During assembly a generator's alternator, estimated at 830 kg, is lifted level by a crane with a spreader bar. It needs a lifting point on top at each end; its centre of mass lies midway between them.

- Each point stands on the rim of a steel flange ring, 566 mm in outside diameter and 18 mm thick. The two rings are 602 mm apart between their middle planes.
- The ring's end face is turned after the lifting point is on, so nothing may stand out past it.
- The pull is vertical: 830 x 9.81 / 2 = 4.1 kN at each point.
- At the rear ring, the terminal box's wall stands 21 mm from the ring's middle plane and rises 187 mm above the rim.
- The points stay on the machine, outdoors under a canopy.
- Two per alternator, 600 a year.

A vertical pull of 4.1 kN needs only a flat plate, so the lug is laser-cut from 15 mm S235 and welded on, with no bend. Its foot is cut to the ring's 283 mm radius and sits on the rim without packing. Centred on the 18 mm ring, it stays 1.5 mm inside each face, out of the way when the ring is turned.

A fillet weld along the plate's faces would need about 5 mm of rim and find 1.5 mm. So after cutting, the foot is ground to a bevel of 5 mm at 45° along both faces, which leaves the middle 5 mm of its thickness on the rim, and the two grooves are welded up flush with the plate. At the rear ring this is done before the terminal box is fitted, because its wall would leave no room for the torch. Counting only 3 mm of each groove, the welds carry 4,070 / (2 x 3 x 88) = 8 MPa.

The plate rises 70 mm above the rim and narrows upward from about 88 mm at its foot. The 32 mm hole is 35 mm above the rim. Beside it (78.8 - 32) x 15 = 702 mm² remain, so the stress is 4,070 / 702 = 6 MPa, which leaves plenty for a snatch. Above the hole there are 19 mm.

The plate stands across the alternator's axis, so a slanting sling would bend it over its thin side; the spreader bar prevents that. At the rear ring only 13.5 mm separate plate and terminal box, so the tackle must be tried there.

The part in CadQuery (millimetres):

```python
"""Stator lug. One on each ring, for a spreader bar: the alternator's centre of mass lies midway between them.

The origin is the ring's centre, 283 mm below the top of its rim; x runs along the alternator's axis and z points up."""

import cadquery as cq

FOOT_T = 15
RING_D = 566
SLING_LUG_WS = (90, 70)
SLING_LUG_H = 70
SLING_LUG_R = 25
SLING_HOLE = 32
SLING_LUG_BEVEL = 5  # at 45 degrees along both faces of the foot, for groove welds

r = RING_D / 2
half = [(SLING_LUG_WS[0] / 2, r - 10), (SLING_LUG_WS[1] / 2, r + SLING_LUG_H)]

part = (
    cq.Workplane("YZ")
    .polyline(half + [(-y, z) for y, z in half[::-1]])
    .close()
    .extrude(FOOT_T / 2, both=True)
    .edges("|X and >Z")
    .fillet(SLING_LUG_R)
)
part = part.cut(cq.Workplane("YZ").circle(RING_D / 2).extrude(FOOT_T, both=True))
part = part.faces("<Z").edges("%CIRCLE").chamfer(SLING_LUG_BEVEL)
part = part.cut(
    cq.Workplane("YZ")
    .center(0, r + SLING_LUG_H / 2)
    .circle(SLING_HOLE / 2)
    .extrude(FOOT_T, both=True)
)

result = part
```
